Crates and plates ride on four metal trays of an indoor delivery robot. Each tray needs a lining that stops them sliding and rattling. It should lift out for washing, without tools.

Datum: the middle of the tray's floor.

- Floor: 442 x 396 mm, corners R67, long edges bowed R2487, short edges R887, with a raised rim all round.
- Four screw heads, 8.5 mm across, stand 1 mm above the floor at 45 mm to each side and 183 mm to front and rear. Crates must not catch on them. The screws have play in the tray's holes, so a head can stand up to 0.8 mm off its place.
- Load: a crate of 16 kg, braked at up to 2 m/s².
- Food, grease, hot water and detergent.
- 12,000 a year.

Braking at 2 m/s² asks for a friction of only 0.2. Dry, clean silicone should grip plastic well above that, and it stands hot water, grease and detergent, so I choose plain silicone sheet. A film of grease or water can take the grip below 0.2, so that is still to be tried: on a wet, greasy mat, tilted by 12° with its tray, a loaded crate must stay put.

The screw heads set the thickness. At 1.5 mm the mat's top lies 0.5 mm above them, so a crate slides over without catching. Four 14 mm holes leave 2.75 mm round each head, and the rim and the heads keep the mat in place with no glue. The gap at the rim is only 2 mm, too narrow for a finger, so the mat has a half-round notch of R20 in the middle of each short edge. There a fingertip reaches the tray's floor, gets under the edge and peels the mat up.

The outline follows the floor 2 mm inside its edge; 0.5 mm would be too tight. Silicone grows by about 0.25 mm per metre and kelvin, the aluminium tray by 0.02, so over 442 mm the mat gains 0.1 mm on the tray with each kelvin. A play of 1 mm would be gone at 10 K above the temperature of cutting, and the mat would buckle against the rim. Of the 4 mm of play it has, 30 K takes 3 mm. Holes of 10 mm would leave 0.75 mm round each head, less than the screws' play alone. Of the 2.75 mm round each head, 188 mm from the middle, 30 K takes 1.3 mm and the screws' play 0.8 mm; the rest is for the cutting. A flat shape with four holes and two notches is cut in one stroke of a steel-rule die. It is the same both ways round and either side up.

The model, in CadQuery:

```python
"""Tray mat."""

import math
import cadquery as cq

TRAY = (234, 211, 80, 2500, 900)
MAT_T = 1.5
TRAY_RIM_W = 12
MAT_INSET = TRAY_RIM_W + 3  # 2 inside the floor's edge: silicone outgrows the tray
NOTCH_R = 20  # for a fingertip, to lift the mat out
TRAY_SCREW_X, TRAY_SCREW_Y = 45, 183
TRAY_SCREWS = [(sx * TRAY_SCREW_X, sy * TRAY_SCREW_Y) for sx in (-1, 1) for sy in (-1, 1)]


def plan_centres(plan):
    """Centres of a plan's end arc, side arc and corner arc, in the first quadrant."""
    half_w, half_l, r, end_r, side_r = plan
    end = cq.Vector(0, half_l - end_r)
    side = cq.Vector(half_w - side_r, 0)
    a, b, span = end_r - r, side_r - r, side - end
    turn = math.acos((a * a + span.Length**2 - b * b) / (2 * a * span.Length))
    angle = math.atan2(span.y, span.x) - turn
    return end, side, end + cq.Vector(math.cos(angle), math.sin(angle)) * a


def outline(plan, inset=0.0):
    """A rounded rectangle with bowed sides, of tangent arcs."""
    end, side, corner = plan_centres(plan)
    half_w, half_l, r = (size - inset for size in plan[:3])
    a, b = (corner + (corner - centre).normalized() * r for centre in (end, side))
    return (
        cq.Workplane("XY")
        .moveTo(-a.x, a.y)
        .threePointArc((0, half_l), (a.x, a.y))
        .tangentArcPoint((b.x, b.y), relative=False)
        .threePointArc((half_w, 0), (b.x, -b.y))
        .tangentArcPoint((a.x, -a.y), relative=False)
        .threePointArc((0, -half_l), (-a.x, -a.y))
        .tangentArcPoint((-b.x, -b.y), relative=False)
        .threePointArc((-half_w, 0), (-b.x, b.y))
        .tangentArcPoint((-a.x, a.y), relative=False)
        .close()
    )


mat = (
    outline(TRAY, MAT_INSET)
    .extrude(MAT_T)
    .pushPoints(TRAY_SCREWS)
    .circle(7)
    .cutThruAll()
    .pushPoints([(s * (TRAY[0] - MAT_INSET), 0) for s in (-1, 1)])
    .circle(NOTCH_R)
    .cutThruAll()
)

result = mat
```
